Seal the lid of a robot's electronics hull against dust and dripping water; the lid is opened only for service. 20 a year.

Origin at the hull's middle, x across, y to the rear. The flat lid, 4 mm aluminium, covers x ±155 and y -285 to 240 with 6 mm corners. It rests on a welded rim whose opening is x ±133, y -263 to 218.

Fourteen M5 studs stand in the rim: at x ±143 for y = -273, -135, 0, 140 and 228, and at x ±48 for y = -273 and 228. Each has a steel spacer ring, 10 mm across and 2 high, which sets the gap between rim and lid. Expect the welded rim to be a little uneven. -10 to 45 °C.

The gap is fixed at 2 mm, but a welded rim is never quite flat. The gasket therefore needs to be soft and have some thickness in hand. I take closed-cell foam, 3 mm thick. It is squeezed by a third, follows the rim's waves and soaks up no water, and the stud nuts need little force to close it.

The outline is the lid's own, and the inner edge is the rim's opening, so the frame is 22 mm wide all round and nothing hangs into the hull.

Each stud has a 10 mm hole that fits round its spacer ring. The ring limits the squeeze, so overtightening cannot crush the foam. At every hole 5 mm of foam remain on the inner side, which is where the seal must be unbroken, and 7 mm outside. The piece is cut flat from sheet in one part, with no joint at the corners to leak.

The part in build123d (millimetres):

```python
"""Lid gasket."""

import math
from functools import cache
from build123d import *

def sin(degrees):
    return math.sin(math.radians(degrees))


def tan(degrees):
    return math.tan(math.radians(degrees))


def both(*points):
    """Points and their mirror images across x = 0."""
    return [(side * x, *rest) for x, *rest in points for side in (SIDES if x else (1,))]


SIDES = (1, -1)
FOAM_T = 3
FOAM_STOP = 10
HULL_X = 155
HULL_FRONT = -285
RIM_W = 22
LID_REAR = 240  # behind it the rim is a fixed deck for the switch, the fuses and the charging socket
LID_STUDS = both(*((143, y) for y in (-273, -135, 0, 140, 228)), (48, -273), (48, 228))


def outline(*points):
    """A closed outline through (x, y) or (x, y, corner radius)."""
    v, edges = [Vector(p[:2]) for p in points], []
    ends = []
    for before, p, after, point in zip(v[-1:] + v, v, v[1:] + v[:1], points):
        a, b = (before - p).normalized(), (after - p).normalized()
        radius, half = point[2] if len(point) > 2 else 0, a.get_angle(b) / 2
        ends.append((p + a * (radius / tan(half)), p + b * (radius / tan(half))))
        if radius:
            edges.append(Edge.make_three_point_arc(ends[-1][0], p + (a + b).normalized() * (radius / sin(half) - radius), ends[-1][1]))
    edges += [Edge.make_line(a[1], b[0]) for a, b in zip(ends, ends[1:] + ends[:1])]
    face = Face(Wire(edges))
    return face if face.normal_at().Z > 0 else -face


def drilled(d, points, plane=Plane.XY, depth=None):
    """Through holes at points of a plane; depth limits them to each side of it."""
    with Locations(*(plane.location * Pos(*p) for p in points)):
        Hole(d / 2, depth)


def hull_plan(rear, inset=0):
    return outline(*((x, y, 6) for x, y in ((-HULL_X + inset, HULL_FRONT + inset), (HULL_X - inset, HULL_FRONT + inset), (HULL_X - inset, rear - inset), (-HULL_X + inset, rear - inset))))


@cache
def make_lid_gasket():
    with BuildPart() as p:
        extrude(hull_plan(LID_REAR), FOAM_T)
        extrude(hull_plan(LID_REAR, RIM_W), FOAM_T, mode=Mode.SUBTRACT)
        drilled(FOAM_STOP, LID_STUDS)
    return p.part


result = make_lid_gasket()
```
